Grip decides whether a robot vacuum cleaner gets over a door sill, and this ring provides it. It surrounds an ABS hub 16 mm wide, 55 mm in diameter at the middle and tapering 0.75° toward both sides. The axle stands 32 mm above the floor. The wheel turns in an arch of 67 mm diameter and 19.7 mm width. It normally carries 7 N, and 400 N once if somebody steps on the cleaner. It drives with up to 0.4 N m, on wood, tiles and short carpet, and has to pull itself up an 8 mm edge without marking the floor. We need two for each cleaner, 120,000 a year.

Axle height sets the outside at 64 mm, which leaves 4.5 mm of thickness over the hub and 1.5 mm of room in the arch.

An 8 mm edge meets the tyre 41° round from its lowest point, so without a run-up it needs a friction coefficient near tan 41° = 0.9. Hard plastic doesn't give that. A soft thermoplastic elastomer comes closer, and treads help by hooking on the edge.

Each side has 22 grooves, up to 3.2 mm wide and 1.6 to 1.8 deep. The two rows are staggered by half a pitch, so a block of one row meets the edge beside a groove of the other. A 2 mm rib in the middle runs unbroken and keeps the wheel rolling smoothly on tiles. Under the grooves 2.7 mm remains.

The tyre is moulded straight onto the hub. A stretched-on ring could creep under 0.4 N m; a moulded one bonds, and needs no fitting.

CAD program (CadQuery, mm):

```python
"""Tyre."""

import cadquery as cq

SIDES = (1, -1)  # toward +z and -z, along the axle from the tyre's middle
DRAFT = 0.75
WHEEL_D = 64
WHEEL_W = 16
RIM_D = 55
TREADS = 22

half = WHEEL_W / 2
tyre = (
    cq.Workplane("YZ")
    .polyline(
        [
            (0, -half),
            (WHEEL_D / 2 - 0.3, -half),
            (WHEEL_D / 2, -1),
            (WHEEL_D / 2, 1),
            (WHEEL_D / 2 - 0.3, half),
            (0, half),
        ]
    )
    .close()
    .revolve(360, (0, 0, 0), (0, 1, 0))
    .faces("|Z")
    .edges()
    .fillet(1)
)

hub_rim = cq.Workplane("XY").circle(RIM_D / 2).extrude(half, taper=DRAFT)
tyre = tyre.cut(hub_rim).cut(hub_rim.mirror("XY"))

for way in SIDES:
    grooves = (
        cq.Workplane("XY", origin=(0, 0, -half))
        .polarArray(WHEEL_D / 2 + 0.05, way * 90 / TREADS, 360, TREADS)
        .rect(3.9, 3.2)
        .extrude(half - 1, taper=1)
    )
    if way > 0:
        grooves = grooves.mirror("XY")
    tyre = tyre.cut(grooves)

result = tyre
```
